Something must limit how far a snowmobile's driven pulley can open.

- A fixed aluminium hub has a flat top, 39 to 50 mm in diameter.
- A cam's boss, flat from 39.5 to 50 mm in diameter, stands 34.5 mm above it when the pulley is shut. It comes down while turning, and must be stopped after 28.5 mm.
- A 37.78 mm steel post runs through the middle. A spring of 55 mm inside diameter surrounds the space.
- Take 5,100 N as the upper limit of the stopping force.
- Dry, wet with snow at times, −30 to 100 °C.
- 12,000 a year; it is dropped in by hand, either way up.

The gap and the travel leave 34.5 − 28.5 = 6 mm, so the stop is a plain ring of that height, loose on the post. I mould it in PA6-GF30: it is stiff enough for the load, and keeps the turning cam from landing metal on metal.

The outside is 46 mm, well clear of the spring, and the bore 38.6 mm, about 0.8 mm over the post. The ring of contact with the boss is about 420 mm², so 5,100 N gives 12 MPa. Bore and outside each taper by 0.1 mm on the radius, to leave the mould. Both ends are flat, so it can't be fitted wrongly.

The model, in CadQuery:

```python
"""Spacer."""

import cadquery as cq

STROKE = 28.5
HUB_Z = 38.5
CAM_BOSS_Z = 73
SPACER_D, SPACER_BORE, SPACER_L = 46, 38.6, CAM_BOSS_Z - STROKE - HUB_Z

result = (
    cq.Workplane("XZ")
    .polyline([
        (SPACER_BORE / 2 + 0.1, 0),
        (SPACER_D / 2, 0),
        (SPACER_D / 2 - 0.1, SPACER_L),
        (SPACER_BORE / 2, SPACER_L),
    ])
    .close()
    .revolve(360, (0, 0, 0), (0, 1, 0))
)
```
